The folded console at the front of a benchtop soldering robot is open at its left end. This part closes it and ties it to the frame. We need 200 a year.

Datum: x = 0 on the machine's outer left face, positive inward; y to the rear; z up from the bench.

- Frame rail behind: end face at y = -270, M4 threads 13 deep at x = 20, z = 27 and 100.
- Console: 2 mm sheet, starting at x = 6.2. Its outer face runs through (y, z) = (-270, 140), (-290, 140), (-330, 95), (-330, 73), (-315, 73), (-315, 20), (-270, 20), with corners of radius 4, but 2 at the inward one. The closed end must sit flush with it.
- The console's foot has an M4 clearance hole at x = 13, y = -277, screwed from below.
- The machine's bed reaches into the console and limits the room to x = 43.
- Load: pushes on the buttons, and knocks.

The end must look like a continuation of the sheet, yet hold screws in two directions. I mill it from one 6061 block and powder-coat it; a folded end would need separate threaded pieces.

A 6 mm plate follows the console's outline with 4 mm corner radii, and keeps a 0.2 mm seam. At the inward corner the radius is 2 mm, like the sheet's: with 4 mm the plate would stand 0.8 mm proud there. Behind it a flange runs from x = 6 to 30, 14 mm deep. It stands between z = 22 and 138, so the console's 2 mm top and foot lap it and stay flush with the plate.

Two 4.5 mm holes go through the flange to the rail's threads. An M4 × 25 screw passes 14 mm of metal and has 11 mm left in the rail. The console's foot screws into a blind M4 thread, 10 mm deep, in the flange's underside. Its core clears the lower rail screw's hole by about 3 mm.

The part in CadQuery (millimetres):

```python
"""Left cheek."""

import cadquery as cq

PITCH = {3: 0.5, 4: 0.7, 5: 0.8, 6: 1, 8: 1.25}  # ISO 261
CORE = {3: 2.5, 4: 3.3, 5: 4.2, 6: 5, 8: 6.8}
CLEAR = {3: 3.4, 4: 4.5, 5: 5.5, 6: 6.6, 8: 9}  # ISO 273
THICK = 2
BASE_LOW = 20
DECK = 140
DECK_FRONT = -270
SLOPE_TOP, NOSE, NOSE_TOP, NOSE_LOW, FASCIA = -290, -330, 95, 73, -315
FRONT_PROFILE = [(DECK_FRONT, DECK), (SLOPE_TOP, DECK), (NOSE, NOSE_TOP), (NOSE, NOSE_LOW), (FASCIA, NOSE_LOW), (FASCIA, BASE_LOW), (DECK_FRONT, BASE_LOW)]
RAIL_ENDS = [(20, 27), (20, 100)]  # tapped in both ends: in from the outer face, height
CHEEK_T, CHEEK_FLANGE, CHEEK_DEPTH, CHEEK_SCREW_IN = 6, 30, 14, 13
TRAY_TOP = BASE_LOW + THICK


def tapped(point, m, depth):
    """A blind thread, with the core hole two pitches deeper."""
    start = cq.Workplane("XY", origin=point)
    thread = start.circle(m / 2).extrude(depth)
    core = start.circle(CORE[m] / 2).extrude(depth + 2 * PITCH[m])
    return thread.union(core)


def corners(body, points):
    edges = body.edges("|X")
    return body.newObject(
        [edges.edges(cq.selectors.NearestToPointSelector((CHEEK_T / 2, *p))).val() for p in points]
    )


end = cq.Workplane("YZ").polyline(FRONT_PROFILE).close().extrude(CHEEK_T)
end = corners(end, FRONT_PROFILE[1:4] + FRONT_PROFILE[5:-1]).fillet(2 * THICK)
end = corners(end, [(FASCIA, NOSE_LOW)]).fillet(THICK)  # the inward corner, flush with the sheet's bend

flange = cq.Workplane("XY", origin=(CHEEK_T, DECK_FRONT - CHEEK_DEPTH, TRAY_TOP)).box(
    CHEEK_FLANGE - CHEEK_T, CHEEK_DEPTH, DECK - THICK - TRAY_TOP, centered=False
)
rail_holes = (
    cq.Workplane("XZ", origin=(0, DECK_FRONT - CHEEK_DEPTH, 0))
    .pushPoints(RAIL_ENDS)
    .circle(CLEAR[4] / 2)
    .extrude(-CHEEK_DEPTH)
)

result = (
    end.union(flange)
    .cut(rail_holes)
    .cut(tapped((CHEEK_SCREW_IN, DECK_FRONT - CHEEK_DEPTH / 2, TRAY_TOP), 4, 10))
)
```
